A drive unit slides 5.5 mm rearward into our tester until it meets a stop. We need the latch that snaps in by itself, holds the drive against that stop without play, and lets go at a thumb push of 7 N or less from below.

In mm, x runs forward from a 2.2 hole in the housing's floor, z up from the floor, which is 2.4 thick. With the drive home, its rear plate stands at x = 20.5 to 23.5. The plate has a window 9.6 wide, from z = 1.8 to 6.2, with a 0.4 chamfer round its rear edge, and a pocket 3 deep in front of it, down to z = 0.2. The drive first comes up from below, 5.5 forward of home, so the latch must end short of x = 26.

The thumb reaches in through a floor opening, 7.8 wide, which runs from x = 12.2 forward into the drive's open bay. Nothing may hang below z = -3.4, where a stand may be screwed on. Bosses at x = 9 leave 7.5 between them; a bracket covers x = 5 to 17 above z = 4.2. Yearly need: 1,500.

Hook, spring and button can be one piece if the material bends often and slides well. Acetal does both, and moulding gives the shape directly.

An arm, 7 mm wide and 1.6 mm thick where it bends, runs through the window to a tooth in the pocket. A 30° lead-in lifts the tooth as the plate arrives. Its locking face leans 10°, too little for a pull on the drive to lift it. Free, the tooth would lie 0.3 mm deeper than the 0.8 mm at which it rests, so it keeps wedging the plate onto its stop. That takes up only 0.3 × tan 10° = 0.05 mm along x, less than an M2 screw's play in the 2.2 holes of arm and floor. So the tooth must be set to a gauge of the rear plate before the screw's nut is drawn up.

The cored button hangs through the floor to z = -3.2, 0.8 mm proud when free. Lifting the tooth by 0.8 mm takes about 0.45 mm there, so the drive is free before the button is flush.

At 7 N the arm's root sees 7 × 13.5 = 95 N mm, or 95/2.9 = 33 MPa, about half of acetal's yield strength.

CAD program (FreeCAD, mm):

```python
"""Catch. It reaches forward through the drive's rear plate and hooks down in front of it. Its origin lies in its hole, on the floor; x runs rearward here, against the brief's."""

import math
import FreeCAD as App
import Part
from FreeCAD import Vector

SOLE_Z = 2  # underside of the housing's floor
WALL = 2.4  # thickness of the housing's floor
DRAFT = 1
ROOT_R = 0.5
DRIVE_X = 10.5
DRIVE_L = 115
PLATE_T = 3
FRAME_X, FRAME_L = DRIVE_X + PLATE_T, DRIVE_L - 2 * PLATE_T
HOOK_HOLE = 2.2
CATCH_X = 146
CATCH_W = 7
CATCH_T = 1.6
CATCH_Z = SOLE_Z + WALL
CATCH_HEEL = 4
CATCH_ROOT = 2.5
CATCH_STOUT = 2.4
RELEASE_X, RELEASE_PROUD = (126.2, 133), 0.8  # its button in the sole lets the drive go at 7 N
TOOTH_DEEP, TOOTH_TIP, TOOTH_L, TOOTH_PRELOAD = 0.8, 0.2, 2.35, 0.3  # the free tooth lies so much deeper, and wedges the drive on its stop
TOOTH_FACE, TOOTH_LEAD = 10, 30  # degrees: its face locks, and its lead-in doesn't
LATCH_Z = (6.2, 10.6)
CATCH_REACH = CATCH_X - FRAME_X - FRAME_L
BREAK = 0.1
CHAMFER = 0.2
LEAD_IN = 0.4  # length of the slopes at the nose and at the arm's root


def tan(degrees):
    return math.tan(math.radians(degrees))


def drafted_slab(length, width, z, taper):
    """A slab along x that has its width at z[0] and narrows by the taper toward z[1]."""
    foot = width / 2
    head = foot - (z[1] - z[0]) * tan(taper)
    corners = [(-foot, z[0]), (foot, z[0]), (head, z[1]), (-head, z[1]), (-foot, z[0])]
    profile = Part.makePolygon([Vector(-length / 2, y, height) for y, height in corners])
    return Part.Face(profile).extrude(Vector(length, 0, 0))


def drafted_core(x, y, z, taper, radius):
    """A block with round corners that has its sizes at z[0] and widens by the taper toward z[1]."""
    x0, x1, y0, y1 = x[0] + radius, x[1] - radius, y[0] + radius, y[1] - radius
    centres = Part.Face(Part.makePolygon([Vector(x0, y0, 0), Vector(x1, y0, 0), Vector(x1, y1, 0),
                                          Vector(x0, y1, 0), Vector(x0, y0, 0)]))
    foot = centres.makeOffset2D(radius).Wires[0]
    head = centres.makeOffset2D(radius + (z[1] - z[0]) * tan(taper)).Wires[0]
    return Part.makeLoft([foot.translated(Vector(0, 0, z[0])), head.translated(Vector(0, 0, z[1]))], True, True)


def catch_lines():
    """The catch's lower and upper outline, each from the tooth to the heel."""
    sill, sunk = LATCH_Z[0] - CATCH_Z, TOOTH_DEEP + TOOTH_PRELOAD
    nose, tip, throat = -CATCH_REACH - TOOTH_L, -CATCH_REACH - TOOTH_DEEP * tan(TOOTH_FACE), sill + BREAK
    (front, rear), button, neck = (x - CATCH_X for x in RELEASE_X), -WALL - RELEASE_PROUD, throat + CATCH_STOUT
    lower = [(nose, sill - sunk + (tip - TOOTH_TIP - nose) * tan(TOOTH_LEAD)), (tip - TOOTH_TIP, sill - sunk), (tip, sill - sunk),
             ((TOOTH_PRELOAD + BREAK) * tan(TOOTH_FACE) - CATCH_REACH, throat), (front, throat),
             (front + CHAMFER, button), (rear - CHAMFER, button), (rear, 0), (CATCH_HEEL, 0)]
    upper = [(nose + LEAD_IN, neck), (front + CATCH_T, neck), (rear - CATCH_T, CATCH_T), (-CATCH_ROOT - LEAD_IN, CATCH_T),
             (-CATCH_ROOT, CATCH_STOUT), (CATCH_HEEL - CHAMFER, CATCH_STOUT)]
    return lower, upper


def catch_body():
    lower, upper = catch_lines()
    outline = lower + upper[::-1] + lower[:1]
    side = Part.Face(Part.makePolygon([Vector(x, -CATCH_W, z) for x, z in outline]))
    body = side.extrude(Vector(0, 2 * CATCH_W, 0))
    corners = [Vector(x, 0, z) for x, z in lower[4:8] + upper[:4]]
    edges = [e for e in body.Edges if any(e.CenterOfMass.distanceToPoint(corner) < 1e-4 for corner in corners)]
    return body.makeFillet(ROOT_R, edges)


(front, rear), button = (x - CATCH_X for x in RELEASE_X), -WALL - RELEASE_PROUD
catch = catch_body().common(drafted_slab(4 * CATCH_REACH, CATCH_W, (button, LATCH_Z[1]), DRAFT))
core_y = CATCH_W / 2 - CATCH_T
catch = catch.cut(drafted_core((front + CATCH_STOUT, rear - CATCH_T), (-core_y, core_y),
                               (button + CATCH_T, LATCH_Z[1]), DRAFT, ROOT_R))  # cores the button
catch = catch.cut(Part.makeCylinder(HOOK_HOLE / 2, CATCH_STOUT))

result = catch
Part.show(result)
```
